A trimming tool hangs on a robot's flange by way of a round plate. This part joins the plate to the flange.

Sizes in mm, angles about the flange axis.
- Flange to ISO 9409-1-40-4-M6: M6 threads on a 40 circle at 45°, 135°, 225° and 315°, a 6 pin at 0° on the same circle, and a recess of 25. A bush centres the joint: 5 long in the recess, 6.5 long in this part.
- Tool plate: diameter 112, held by four M5 screws on a 70 circle at 45°, 135°, 225° and 315°, and located by two 5 dowels on that circle at 90° and 270°.
- Four M5 screw heads, 5 high, stand out of the plate toward the flange, on a 22 circle at 0°, 90°, 180° and 270°.
- Peak torque about the axis: 56 N m.
- The tool must return to its place after a change.
- Keep it short: every millimetre loads the wrist. 1,500 a year.

Length costs wrist torque, so the disc is only as thick as its screws allow: 12 mm. The M6 heads are sunk 6.5 mm into it, which leaves 5.5 mm under them. The M5 threads from the other side can use the full thickness.

It is turned from 6061-T6, light and firm enough for threads, and made 112 mm across to support the whole plate. Drilling, tapping and reaming follow.

The bore does two jobs. On the flange side it is 25 mm for 6.5 mm and holds the centring bush. Beyond that it opens to 31.5 mm, which clears the four screw heads on the 22 mm circle.

The M6 screws, at about 9 kN each, hold 4 × 9 kN × 0.15 × 0.02 m = 108 N m by friction, against 56 N m. A reamed hole slips over the flange pin, and two dowel holes locate the plate.

CAD program (CadQuery, mm):

```python
"""Tool adapter."""

import math
import cadquery as cq

DRILL_POINT = 140
PITCH = 0.8  # ISO 261 coarse, M5
CLEARANCE = 6.6  # ISO 273, M6

FLANGE_OUT = 130
EDGE = 0.5
SLIP = 0.02
PLATE_DOWEL = (5, 12)
FLANGE_RECESS = 25
FLANGE_PCD = 40
FLANGE_PIN = 6
ADAPTER_D, ADAPTER_X = 112, (FLANGE_OUT, 142)
TOOL_PLATE = (ADAPTER_D, 10)
TOOL_PLATE_PCD = 70
TOOL_PLATE_BOLT = (5, 20)
POST_PCD = 22
ADAPTER_L = ADAPTER_X[1] - ADAPTER_X[0]
HEAD_DEPTH = 6.5

# The turned piece, with its square outer corners chamfered
part = (
    cq.Workplane("XY")
    .circle(ADAPTER_D / 2)
    .extrude(ADAPTER_L)
    .faces(">Z")
    .workplane()
    .cboreHole(FLANGE_RECESS, POST_PCD + 9.5, 5.5)
)
part = part.faces("<Z or >Z").edges().chamfer(EDGE)
part = (
    part.faces("|Z")
    .faces(">Z[1]")
    .edges(cq.selectors.RadiusNthSelector(0))
    .chamfer(EDGE)
)

# Tool bolts: clearance holes with spot faces
part = (
    part.faces(">Z")
    .workplane(origin=(0, 0, 0))
    .polarArray(FLANGE_PCD / 2, 45, 360, 4)
    .cboreHole(CLEARANCE, 11, HEAD_DEPTH)
)

# Tool plate bolts: tapped holes, with the tapping drill going through
thread_depth = TOOL_PLATE_BOLT[1] - TOOL_PLATE[1] + 2 * PITCH
part = (
    part.faces(">Z")
    .workplane(origin=(0, 0, 0))
    .polarArray(TOOL_PLATE_PCD / 2, 45, 360, 4)
    .cboreHole(TOOL_PLATE_BOLT[0] - PITCH, TOOL_PLATE_BOLT[0], thread_depth)
)

# Flange pin
part = (
    part.faces(">Z")
    .workplane(origin=(0, 0, 0))
    .moveTo(FLANGE_PCD / 2, 0)
    .hole(FLANGE_PIN + SLIP)
)

# Dowel holes: reamed, with the drill going 1 deeper
dowel_r, dowel_depth = PLATE_DOWEL[0] / 2, PLATE_DOWEL[1] / 2
drill_r = dowel_r - 0.1
tip = drill_r / math.tan(math.radians(DRILL_POINT / 2))
dowel_hole = (
    cq.Workplane("XZ")
    .polyline([
        (0, 0),
        (dowel_r, 0),
        (dowel_r, -dowel_depth),
        (drill_r, -dowel_depth),
        (drill_r, -dowel_depth - 1),
        (0, -dowel_depth - 1 - tip),
    ])
    .close()
    .revolve(360, (0, 0, 0), (0, 1, 0))
)
for y in (TOOL_PLATE_PCD / 2, -TOOL_PLATE_PCD / 2):
    part = part.cut(dowel_hole.translate((0, y, ADAPTER_L)))

result = part
```
